A drone's legs are held by split clamps that crews open and shut with one finger, and this is the handle that does it. It turns on a cross pin of 7.94 mm, through which an M4 rod pulls the clamp together. The handle bears on a saddle washer, 12 mm across and 2.8 mm high at its rim, with a groove of 8 mm radius that leaves 1.2 mm under it. The washer sits on the clamp's ear, 7 mm to the side of the leg's axis. Seen along the leg, the pivot lies 22.5 mm inboard and 15 mm to the side of the leg's axis, and the clamp's round body there is 31 mm across. The clamp must slacken by at least 1.3 mm. Under a rod pull of about 1 kN the handle has to stay shut in vibration without a spring, and when shut it must lie close to the body.

A cam past its dead centre holds itself shut, so no spring or catch is needed. The cam has a 6 mm radius and sits 0.8 mm off the pivot. Shut, it stands 10° past centre, and 1 kN in the rod then presses the handle onto its stop with 1,000 x 0.8 x sin 10° = 0.14 N m. Opened to about 160° it gives its most slack, 1.45 mm, which meets the 1.3 mm. Swung further, its back climbs the saddle's rim and takes the slack up again, until none is left at 180°, so it must not be forced past 160°.

I mill it from 6061-T6, with cam, paddle and 8 mm pin hole cut in one set-up so that their positions agree. A 4.5 mm slot forks the cam round the rod.

The paddle is 3.5 mm thick at its middle and curves past the clamp's body, which is its stop. The gap is 0.2 mm abreast of the leg's axis and 0.03 mm at its narrowest, a little nearer the tip. It reaches 40 mm from the pivot and widens from 12 to 15 mm toward a rounded tip, where the finger pulls.

The model, in OpenSCAD:

```openscad
// Leg lever.

$fn = 96;

FOOT_BAND = [31, 26];
EAR_W = 14;
CLAMP_X = -22.5;
// the cam shuts CAM_PAST degrees past centre
CAM_R = 6;
CAM_THROW = 0.8;
CAM_PAST = 10;
SADDLE_T = 1.2;
CAM_Y = -(EAR_W / 2 + SADDLE_T + CAM_R + CAM_THROW * cos(CAM_PAST));
LEVER_W = 12;
LEVER_T = 3.5;
LEVER_TIP = 18;
LEVER_TIP_R = 6;
LEVER_SLOT = 4.5;
LEVER_PIN = 8;
PADDLE_W = 15;
PADDLE_FLARE = [8, 28];  // the paddle widens between these distances from the pivot
LEVER_FLOOR = 2.6;
LEVER_GAP = 0.2;
CAM_CENTRE = [-CAM_THROW * sin(CAM_PAST), CAM_THROW * cos(CAM_PAST)];

tip = LEVER_TIP - CLAMP_X;
eps = 0.1;

// Centre of the circle through three points.
function arc_centre(a, b, c) =
    let (u = b - a, v = c - a, uu = u * u, vv = v * v)
    a + [v[1] * uu - u[1] * vv, u[0] * vv - v[0] * uu] / (2 * cross(u, v));

// Points from a through b to c, on an arc that sags below its centre.
function sagging_arc(a, b, c, steps = 64) =
    let (
        m = arc_centre(a, b, c),
        r = norm(a - m),
        from = atan2(a[1] - m[1], a[0] - m[0]),
        to = atan2(c[1] - m[1], c[0] - m[0])
    )
    [for (i = [0:steps])
        i == 0 ? a : i == steps ? c :
        let (t = from + (to - from) * i / steps) m + r * [cos(t), sin(t)]];

// Cam and paddle about the pivot; the paddle curves past the clamp's round body.
module lever_plan() {
    x = -CLAMP_X;
    y = -CAM_Y;
    inner = FOOT_BAND[0] / 2 + LEVER_GAP;
    back = sagging_arc(
        [CAM_CENTRE[0], CAM_CENTRE[1] - CAM_R + 0.5],
        [x, y - inner - LEVER_T],
        [x + LEVER_TIP, y - 13.5]);
    belly = sagging_arc([x + LEVER_TIP, y - 10.5], [x, y - inner], [3, 0]);

    // fillets where the paddle meets the cam
    offset(r = -3.5) offset(delta = 3.5) union() {
        polygon(concat(back, belly));
        translate(CAM_CENTRE) circle(CAM_R, $fn = 192);
    }
}

// Outline across the width: narrow at the cam, flared and rounded at the tip.
module lever_face() {
    translate([-2 * CAM_R, -LEVER_W / 2])
        square([2 * CAM_R + PADDLE_FLARE[1], LEVER_W]);
    hull() {
        polygon([
            [PADDLE_FLARE[0], -LEVER_W / 2],
            [PADDLE_FLARE[1], -PADDLE_W / 2],
            [PADDLE_FLARE[1], PADDLE_W / 2],
            [PADDLE_FLARE[0], LEVER_W / 2]
        ]);
        for (side = [-1, 1])
            translate([tip - LEVER_TIP_R, side * (PADDLE_W / 2 - LEVER_TIP_R)])
                circle(LEVER_TIP_R);
    }
}

module lever() {
    difference() {
        intersection() {
            linear_extrude(PADDLE_W + 2 * eps, center = true) lever_plan();
            rotate([90, 0, 0])
                linear_extrude(40, center = true) lever_face();
        }
        cylinder(h = PADDLE_W + 2 * eps, r = LEVER_PIN / 2, center = true);
        translate([LEVER_FLOOR - 20, -10, -LEVER_SLOT / 2])
            cube([20, 20, LEVER_SLOT]);
    }
}

lever();
```
